A vibraphone's damper is pushed up by a coil spring and halted by a bolt. Both need a floor beneath them, hung from two beech rails.

Datum: the rails' underside, the centre line between them, and the stop bolt in x.
- Rails: 16 mm wide. 3.5 mm wood screws at x = 0, y = ±51 and x = 32, y = ±52.1.
- Spring: at x = 32, y = 0, on a seat with a 6.1 mm peg, pressed into the floor. It must be 51.5 mm long between two seats 2 mm thick; the damper's underside is 35.5 mm above the rails' underside.
- Stop bolt: 6 mm, through the floor at y = 0. It swings 13 mm to -y with the pedal, and up to 5 mm to +y when the felt is reset. An 18 mm rubber washer on it meets the floor from below.
- Load: 172 N down at the spring, at every pedal stroke.
- The pull rod needs everything beyond x = -24.
- 400 a year.

The spring sets the depth: 51.5 + 4 - 35.5 = 20 mm below the rails. A hat-shaped strip reaches that with four bends, its two flanges lying flat under the rails. It is S235 sheet, 3 mm thick, laser-cut, bent and powder-coated. The 6 mm peg hole is plugged for the coating, which would take some 0.15 mm off it and overtighten the peg's 0.1 mm press fit.

The strip is 120 mm long over the flanges and 64 mm wide, with spring and bolt each 16 mm from its middle. Suppose that only the spring's half of the width works, less the peg hole. Then 172 N over the 104 mm between screws gives 4,470 / 39 = 115 MPa, about half of yield.

The bolt's slot is 8 mm wide and 28 mm long, from y = -20 to 8. That covers its swing both ways, and leaves the washer 5 mm of floor on each side. Four 4 mm holes take the wood screws, two of them in line with the spring.

The part in OpenSCAD (millimetres):

```openscad
/*
Spring bridge. Hangs between the inner rails. The stop bolt swings in its slot.

The origin is the middle of the floor's upper face: 20 mm below the rails' underside, and 16 mm from the stop bolt
towards the spring. SPRING_X, STOP_X and BASS_X count from the instrument's middle.
*/

$fn = 96;
eps = 0.01;

NATURAL = 1;
SHARP = -1;
PITCH = 42;
ROW_GAP = 8;
BASS_X = 10.5 * PITCH;
BASS_LENGTH = 308;
LENGTH_STEP = 7.5;
INNER = 0.2;
SCREW_HOLE = 4;
BRIDGE_W = 64;
BRIDGE_L = 120;
BRIDGE_T = 3;
BRIDGE_FLOOR = 64;
BRIDGE_DROP = 20;
SPRING_X = 64;
SEAT_PEG_D = 6;
STOP_X = 32;
STOP_SLOT_W = 8;
STOP_SLOT_Y = [-16, 4];  // the bolt swings forward with the pedal, and back as the felt is set higher
BRIDGE_X = (SPRING_X + STOP_X) / 2;

function bar_length(x) = BASS_LENGTH - (BASS_X - x) * LENGTH_STEP / PITCH;

// The line through the same share of every bar of a row.
function line_y(x, share, side) = side * (ROW_GAP / 2 + share * bar_length(x));

ROWS = [NATURAL, SHARP];

function bridge_screws(side) = [for (x = [SPRING_X, STOP_X]) [x - BRIDGE_X, line_y(x, INNER, side)]];

function arc(centre, r, from, to, steps = $fn / 4) =
    [for (i = [0 : steps]) let (a = from + (to - from) * i / steps) centre + r * [cos(a), sin(a)]];

function reversed(points) = [for (i = [len(points) - 1 : -1 : 0]) points[i]];

function u_section(half, top, bottom, r_top, r_bottom) = concat(
    arc([-half - r_bottom, bottom - r_bottom], r_bottom, 90, 0),
    arc([-half + r_top, top + r_top], r_top, 180, 270),
    arc([half - r_top, top + r_top], r_top, 270, 360),
    arc([half + r_bottom, bottom - r_bottom], r_bottom, 180, 90)
);

// sheet, bent to an inside radius of one thickness
BRIDGE_SECTION = concat(
    [[-BRIDGE_L / 2, BRIDGE_DROP - BRIDGE_T], [-BRIDGE_L / 2, BRIDGE_DROP]],
    u_section((BRIDGE_FLOOR - BRIDGE_T) / 2, 0, BRIDGE_DROP, BRIDGE_T, 2 * BRIDGE_T),
    [[BRIDGE_L / 2, BRIDGE_DROP], [BRIDGE_L / 2, BRIDGE_DROP - BRIDGE_T]],
    reversed(u_section((BRIDGE_FLOOR + BRIDGE_T) / 2, -BRIDGE_T, BRIDGE_DROP - BRIDGE_T, 2 * BRIDGE_T, BRIDGE_T))
);

module bridge() {
    rotate([90, 0, 90])
        linear_extrude(BRIDGE_W, center = true)
            polygon(BRIDGE_SECTION);
}

// Cuts through the sheet whose upper face lies at z = 0.
module through_sheet() {
    translate([0, 0, -BRIDGE_T - eps])
        linear_extrude(BRIDGE_T + 2 * eps)
            children();
}

module stop_slot() {
    through_sheet()
        hull()
            for (y = STOP_SLOT_Y)
                translate([STOP_X - BRIDGE_X, y])
                    circle(d = STOP_SLOT_W);
}

module seat_peg_hole() {
    through_sheet()
        translate([SPRING_X - BRIDGE_X, 0])
            circle(d = SEAT_PEG_D);
}

module screw_holes() {
    translate([0, 0, BRIDGE_DROP])
        through_sheet()
            for (side = ROWS, screw = bridge_screws(side))
                translate(screw)
                    circle(d = SCREW_HOLE);
}

difference() {
    bridge();
    stop_slot();
    seat_peg_hole();
    screw_holes();
}
```
